Inner half of the gearbox for one track of a toy car; two a car, 200,000 a year, the same part left and right. Datum: the drive axle; x along the car, y up, z outward from the car's middle, millimetres.
- Motor at (9, 14): front face at z 15, boss 6.1 x 1.6, body 20.1 high with flats 15.1 apart along x. Its holder's flange lies at z 9, with 2.3 screws at (9, 0) and (9, 28).
- Output shaft: 8 mm acetal journal, z 15 to 17.2. Its gear is 21.6 across, z 21.2 to 24.8.
- Middle gear, 15.6 across, z 17.2 to 20.2, on a 2 x 14 pin at (-0.89, 12.92) that starts at z 13.6.
- Cover meets it at z 22, with 2.1 locating holes, 2.6 deep, at (±10.9, 7.6). Screws from outside: at (±11.1, 20.6), tips at z 17.2; at (±11.1, -10.5), tips at z 16.3.
- Stands on two ribs at x ±6, y -13.15. Roof at y 31.
- Tooth forces about 3 N; greased; keeps grit out.

All gear centres on the inner side sit in one moulding, so its tool sets the mesh. PA6 suits it because the greased acetal shaft can run directly in it, without a bush.

The case is a tray, 27.4 mm wide and 36.3 high, with a 1.2 mm floor, 1.1 mm walls and its rim at z 22. The shaft runs in an 8.2 mm bore and the pin sits in a 2.05 mm one. Raised faces round both end at z 17.05, which leaves the gears 0.15 mm of float. A 6.2 mm hole centres the motor by its boss.

The motor holder's upper screw lies above the tray, so an ear reaches up to it. The steel in front of the ear can only draw toward the rim, and the tray's wall, which widens toward the rim, would overhang it by 0.1 mm. So that strip of wall, as wide as the ear, leans 1° the other way, from y 23.3 at the ear to 23.2 at the rim. Two posts, 6 mm long, carry the holder's flange. Four bosses inside the corners take the screws of cover and car. Two 2 mm dowels moulded on the rim place the cover, so the shaft's two bearings line up before any screw is tightened. They are cored from the back to keep their posts from sinking.

CAD program (CadQuery, mm):

```python
"""Gear case."""

import math
import cadquery as cq

DRAFT, LEAST_DRAFT = 1, 0.6
PILOT_D = 1.8
BOSS_D = 5
PIN_SEAT = 2.05
LEAD_IN = 0.4
MODULE = 0.5
PULL_IN = 0.05  # the centres lie so much closer, for the bearings' play opens them under load
PINION_TEETH, CLUSTER_TEETH, OUTPUT_TEETH = 10, 30, 42  # the cluster's small gear has the pinion's teeth
CENTRES_1, CENTRES_2 = (MODULE * (PINION_TEETH + n) / 2 - PULL_IN for n in (CLUSTER_TEETH, OUTPUT_TEETH))
MOTOR_AT = (9, 14)
MOTOR_FAR = math.hypot(*MOTOR_AT)
CLUSTER_ANGLE = math.degrees(math.atan2(MOTOR_AT[1], MOTOR_AT[0]) + math.acos((CENTRES_2**2 + MOTOR_FAR**2 - CENTRES_1**2) / (2 * CENTRES_2 * MOTOR_FAR)))
CLUSTER_AT = (CENTRES_2 * math.cos(math.radians(CLUSTER_ANGLE)), CENTRES_2 * math.sin(math.radians(CLUSTER_ANGLE)))
CASE_Z = 15
CASE_SPLIT = 22
CASE_WALL = 1.2
CASE_HALF = 13.7
CASE_LOW = -13.1
CASE_HIGH = 23.2
CASE_SCREWS = [(s * (CASE_HALF - 2.6), CASE_HIGH - 2.6) for s in (-1, 1)]
MOUNT_SCREWS = [(s * (CASE_HALF - 2.6), CASE_LOW + 2.6) for s in (-1, 1)]
DOWELS, DOWEL_D, DOWEL_L = [(s * 10.9, 7.6) for s in (-1, 1)], 2, 2  # they place the cover on the case
INNER_D = 8
SHAFT_PLAY = 0.2
GEAR_FLOAT = 0.15  # at each end
CLUSTER_Z = 17.2
GEAR_PIN_Z = 13.6
MOTOR_BOSS_D = 6.1
CRADLE_GAP = 6
CRADLE_EAR = 14


def post(x, y, z0, z1, d, draft=DRAFT):
    """An upright peg, d across at z0 and narrowing toward z1."""
    length, at, way = abs(z1 - z0), cq.Vector(x, y, z0), cq.Vector(0, 0, z1 - z0)
    if not draft:
        return cq.Solid.makeCylinder(d / 2, length, at, way)
    return cq.Solid.makeCone(d / 2, d / 2 - length * math.tan(math.radians(draft)), length, at, way)


def pilot(x, y, z0, z1):
    """The cored hole for a self-tapping screw, with its mouth at z0."""
    return post(x, y, z0, z1, PILOT_D, LEAST_DRAFT)


def lead_in(x, y, z, way, d):
    """The chamfer at the mouth of a bore that runs up (1) or down (-1) from z."""
    return post(x, y, z, z + way * (LEAD_IN + 0.1), d + 2 * LEAD_IN, 45)


PLATE_TOP = CASE_Z + CASE_WALL
THRUST_Z = CLUSTER_Z - GEAR_FLOAT
CRADLE_SCREWS = [(MOTOR_AT[0], MOTOR_AT[1] + s * CRADLE_EAR) for s in (-1, 1)]


def case_outline(wall, z0, z1):
    """The case's rounded block, `wall` inside its outline at z0 and narrowing down to z1."""
    outline = cq.Sketch().rect(2 * (CASE_HALF - wall), CASE_HIGH - CASE_LOW - 2 * wall).vertices().fillet(2.6 - wall)
    plane = cq.Plane(origin=(0, (CASE_LOW + CASE_HIGH) / 2, z0), xDir=(1, 0, 0), normal=(0, 0, -1))
    return cq.Workplane(plane).placeSketch(outline).extrude(z0 - z1, taper=DRAFT)


case = case_outline(0, CASE_SPLIT, CASE_Z).cut(case_outline(CASE_WALL - 0.1, CASE_SPLIT, PLATE_TOP))

# ear for the cradle's upper screw
ear = (
    cq.Workplane("XY", origin=(0, 0, CASE_Z))
    .center(CRADLE_SCREWS[1][0], CRADLE_SCREWS[1][1] - 2.8)
    .slot2D(5.6 + BOSS_D, BOSS_D, 90)
    .extrude(PLATE_TOP - CASE_Z)
)
case = case.union(ear)

# in front of the ear the wall leans back, for the steel there draws toward the rim
front = CASE_HIGH + 0.02  # just proud of the wall at the rim
lean = (
    cq.Workplane("YZ", origin=(CRADLE_SCREWS[1][0] - BOSS_D / 2, 0, 0))
    .polyline([
        (CASE_HIGH - 0.5, PLATE_TOP),
        (front + (CASE_SPLIT - PLATE_TOP) * math.tan(math.radians(DRAFT)), PLATE_TOP),
        (front, CASE_SPLIT),
        (CASE_HIGH - 0.5, CASE_SPLIT),
    ])
    .close()
    .extrude(BOSS_D)
)
case = case.union(lean)

for x, y in CASE_SCREWS + MOUNT_SCREWS:
    case = case.union(post(x, y, PLATE_TOP, CASE_SPLIT, BOSS_D - 0.15)).cut(pilot(x, y, CASE_SPLIT, CASE_Z))

for x, y in CRADLE_SCREWS:
    case = case.union(post(x, y, CASE_Z, CASE_Z - CRADLE_GAP, BOSS_D - 0.1)).cut(pilot(x, y, CASE_Z - CRADLE_GAP, PLATE_TOP))

for x, y in DOWELS:
    case = (
        case.union(post(x, y, PLATE_TOP, CASE_SPLIT, 3.8))
        .union(post(x, y, CASE_SPLIT, CASE_SPLIT + DOWEL_L - LEAD_IN, DOWEL_D, 0))
        .union(post(x, y, CASE_SPLIT + DOWEL_L - LEAD_IN, CASE_SPLIT + DOWEL_L, DOWEL_D, 35))
        .cut(post(x, y, CASE_Z, CASE_SPLIT - 1.4, 1.8))  # cored from the back
    )

# the gear pin's seat and the inner bearing
case = (
    case.union(post(*CLUSTER_AT, CASE_Z, GEAR_PIN_Z - 1, 4))
    .union(post(*CLUSTER_AT, PLATE_TOP, THRUST_Z, 4.4))
    .union(post(0, 0, PLATE_TOP, THRUST_Z, INNER_D + 2.1))
    .cut(post(*CLUSTER_AT, GEAR_PIN_Z, THRUST_Z, PIN_SEAT, 0))
    .cut(lead_in(*CLUSTER_AT, THRUST_Z, -1, PIN_SEAT))
    .cut(post(0, 0, CASE_Z, THRUST_Z, INNER_D + SHAFT_PLAY, 0))
    .cut(lead_in(0, 0, THRUST_Z, -1, INNER_D))
    .cut(post(*MOTOR_AT, CASE_Z, PLATE_TOP, MOTOR_BOSS_D + 0.1, 0))
    .cut(lead_in(*MOTOR_AT, CASE_Z, 1, MOTOR_BOSS_D + 0.1))
)

result = case
```
